A vise screw on a slotted table has to push a swivelling jaw forward and draw it back. This part sits between them. Heights are above the table.

- Screw: axis at 11 mm. Its tip is a collar, 8.2 mm diameter and 4 mm long with a 0.4 mm chamfer at its end, followed by a neck of 5.5 mm, 5 mm long. It turns while it pushes with 1,500 N.
- Jaw: a 4 mm plate lying on the table with a 23.4 mm hole, and above it a round hollow saddle of 38 mm diameter. It must swivel freely and must not lift.
- Table: 5 mm thick, with a 9 mm slot along the screw's line and room below for a washer and nut.
- At full opening a fixed block stands 15 mm behind the saddle's centre.
- Filings and dust; 20,000 pieces a year.

The jaw dictates a round body, 38 mm across, on a 23 mm spigot that drops through the jaw's plate to the table. The body's underside stays 0.5 mm above that plate, so the jaw turns freely yet cannot rise. A flat 15 mm behind the centre suits the block.

To catch the screw, a stepped slot opens downwards: the wide part drops over the collar and the narrow part over the neck. No clip or pin is needed, and the collar can both push and pull. At 1,500 N its tip bears with about 35 MPa, which A380 stands.

An upright M8 screw keeps the piece down. It is threaded through the body, and its end runs in the table's slot with a washer and lock nut below. Its head is sunk 8.5 mm, with about 4 mm of metal left between it and the collar's pocket.

The piece is die cast, hollowed from below to outer walls of about 3 mm, with 2.2 mm left round the upright screw's head, and tapped afterwards.

CAD program (OpenSCAD, mm):

```openscad
// Thrust piece. raw: the casting, before it is tapped.

$fn = 96;
eps = 0.01;

DRAFT = 2;
CAP_HEAD = 13; // M8
TABLE = 25;
PAD_TOP = TABLE + 2;
WALL = 3;
PLATE = 4;
THRUST_R = 19;
THRUST_H = 15;
THRUST_FLAT = 15;
SPIGOT_R = 11.5;
THRUST_LIFT = 0.5;
THRUST_DRAFT = 1.5;
UPRIGHT_X = -4.5;
UPRIGHT_SINK = 8.5;
THRUST_TOP = PLATE + THRUST_H;
THRUST_SEAT = THRUST_TOP - UPRIGHT_SINK;
THRUST_SPLIT = THRUST_TOP - 1.5;
BLOCK_H = 9;
SCREW_Z = PAD_TOP + BLOCK_H;
TIP_X = 6.5;
COLLAR_D = 8.2;
COLLAR_L = 4;
NECK_D = 5.5;
RIM_FILLET = 0.8;
RIB = 14;
BOSS_R = 8.6;
HOLLOW_FILLET = 1.8;

raw = false;

// How far a drafted side moves sideways over a height.
function drift(height, angle = DRAFT) = height * tan(angle);

// Points along an arc; skip leaves out that many at each end.
function arc(centre, r, from, to, skip = 0) =
    let (n = ceil(abs(to - from) / 360 * $fn))
    [for (i = [skip : n - skip])
        let (a = from + (to - from) * i / n)
        centre + r * [cos(a), sin(a)]];

// The side from the split line up, rounded into the top face.
function upper_side(x) = concat(
    [[x, THRUST_SPLIT]],
    arc([x - drift(THRUST_TOP - RIM_FILLET - THRUST_SPLIT, THRUST_DRAFT) - RIM_FILLET / cos(THRUST_DRAFT),
         THRUST_TOP - RIM_FILLET],
        RIM_FILLET, THRUST_DRAFT, 90)
);

// The slot, open below, by which the thrust piece hangs over the vise screw's collar and neck.
module screw_seat() {
    for (s = [[TIP_X + 0.1, TIP_X + COLLAR_L + 0.2, COLLAR_D + 0.3],
              [TIP_X + 2, THRUST_FLAT, NECK_D + 0.2]]) {
        length = s[1] - s[0];
        width = s[2];
        roof = SCREW_Z - TABLE + width / 2 + 0.8;
        spread = 2 * drift(roof + eps, 1.2);
        translate([(s[0] + s[1]) / 2, 0, -eps])
            linear_extrude(roof + eps, scale = [length / (length + spread), width / (width + spread)])
                square([length + spread, width + spread], center = true);
    }
}

// the round body and its spigot, widest at the split line
module body() {
    bottom = PLATE + THRUST_LIFT;
    below = drift(THRUST_SPLIT - bottom, THRUST_DRAFT);
    rotate_extrude()
        polygon(concat(
            [
                [0, 0],
                [SPIGOT_R - drift(bottom, 3), 0],
                [SPIGOT_R, bottom],
                [THRUST_R - below, bottom]
            ],
            upper_side(THRUST_R),
            [[0, THRUST_TOP]]
        ));
}

// the flat, drafted both ways from the split line
module flat() {
    rotate([90, 0, 0])
        linear_extrude(4 * THRUST_R, center = true)
            polygon(concat(
                [[THRUST_FLAT - drift(THRUST_SPLIT, THRUST_DRAFT), 0]],
                upper_side(THRUST_FLAT),
                [[2 * THRUST_R, 2 * THRUST_TOP], [2 * THRUST_R, 0]]
            ));
}

// Outline of one hollow, its walls moved inwards by inset.
function hollow_outline(inset) =
    let (
        r = HOLLOW_FILLET,
        outer = THRUST_R - WALL,
        x = THRUST_FLAT - WALL - r,
        y = RIB / 2 + r,
        far_y = sqrt(pow(outer - r, 2) - x * x),
        far_x = -sqrt(pow(outer - r, 2) - y * y),
        boss_dx = sqrt(pow(BOSS_R + r, 2) - y * y),
        a_right = atan2(far_y, x),
        a_left = atan2(y, far_x),
        a_boss = atan2(y, boss_dx)
    )
    concat(
        arc([x, y], r - inset, -90, 0),
        arc([x, far_y], r - inset, 0, a_right),
        arc([0, 0], outer - inset, a_right, a_left, skip = 1),
        arc([far_x, y], r - inset, a_left, 270),
        arc([UPRIGHT_X - boss_dx, y], r - inset, 270, 360 - a_boss),
        arc([UPRIGHT_X, 0], BOSS_R + inset, 180 - a_boss, a_boss, skip = 1),
        arc([UPRIGHT_X + boss_dx, y], r - inset, 180 + a_boss, 270)
    );

module hollow() {
    height = THRUST_TOP - WALL;
    lower = hollow_outline(-drift(eps));
    upper = hollow_outline(drift(height));
    n = len(lower);
    polyhedron(
        points = concat(
            [for (p = lower) [p[0], p[1], -eps]],
            [for (p = upper) [p[0], p[1], height]]
        ),
        faces = concat(
            [[for (i = [0 : n - 1]) i]],
            [[for (i = [0 : n - 1]) 2 * n - 1 - i]],
            [for (i = [0 : n - 1]) [i, n + i, n + (i + 1) % n]],
            [for (i = [0 : n - 1]) [i, n + (i + 1) % n, (i + 1) % n]]
        )
    );
}

difference() {
    body();
    flat();

    screw_seat();

    // the hollows on both sides of the middle rib
    hollow();
    mirror([0, 1, 0]) hollow();

    // the seat of the upright's screw
    translate([UPRIGHT_X, 0, THRUST_SEAT])
        cylinder(
            h = UPRIGHT_SINK + eps,
            r1 = CAP_HEAD / 2 + 0.3,
            r2 = CAP_HEAD / 2 + 0.3 + drift(UPRIGHT_SINK + eps)
        );
    if (!raw)
        translate([UPRIGHT_X, 0, -eps])
            cylinder(h = THRUST_SEAT + 2 * eps, r = 4);
}
```
